Design the lower cutting tool for an 80 mm round hole in a thick-turret punch press.

- It drops into a holder bore of 125.4, 21.2 deep, and rests on a ledge whose inner diameter is 92.
- Its top must stand 30.2 above that ledge.
- A set screw presses on its side 11.2 above the ledge.
- The punch is 80.0 across and goes 2 below the die's top. Slugs must fall free and never ride back up.
- Sheet is mostly 2 mm mild steel, 3 mm at most.
- The force is up to 300 kN a hit, at 180 hits a minute.
- It is pushed up and out by hand through the ledge's opening, and reground on top. Shims under it make up the height.
- 200 a year.

The seat fixes the outside: 125.38 across and 30.2 high. The cutting hole is mine to choose. At 80.3 the total clearance is 0.3, which is 15% of 2 mm sheet. In 3 mm it falls to 10%, so the edge wears faster there; I accept that for the rarer sheet.

The straight land is 2 deep, equal to the punch's entry, so each slug is pushed right through it. Below, the hole widens evenly to 83.3 and the slug drops. Regrinding uses up the land, so 2 mm is also the limit of sharpening.

The foot bears on the ledge between 92 and 124.3: 300 kN / 5490 mm² = 55 MPa.

D2 holds its edge and moves little in vacuum hardening. The die is turned, hardened, then ground on seat, land and both faces. The cutting edge stays sharp; a lead-in below and a chamfer above ease handling.

CAD program (FreeCAD, mm):

```python
"""Die D."""

import math
import FreeCAD as App
import Part
from FreeCAD import Vector

LEAD_ANGLE = 20
DIE_H = 30.2
DIE_CLEARANCE = 0.3
DIE_LAND = 2

die, cut = 125.4, 80
d, hole = die - 0.02, cut + DIE_CLEARANCE
chamfer = 2
lead_in = 1.5
rise = 2 * lead_in * math.tan(math.radians(LEAD_ANGLE))

# the hole widens under the cutting land to free the slug
profile = [
    (hole + 3, 0),
    (d - rise, 0),
    (d, lead_in),
    (d, DIE_H - chamfer),
    (d - 2 * chamfer, DIE_H),
    (hole, DIE_H),
    (hole, DIE_H - DIE_LAND),
]
points = [Vector(diameter / 2, 0, z) for diameter, z in profile]
face = Part.Face(Part.makePolygon(points + points[:1]))

result = face.revolve(Vector(0, 0, 0), Vector(0, 0, 1), 360)
Part.show(result)
```
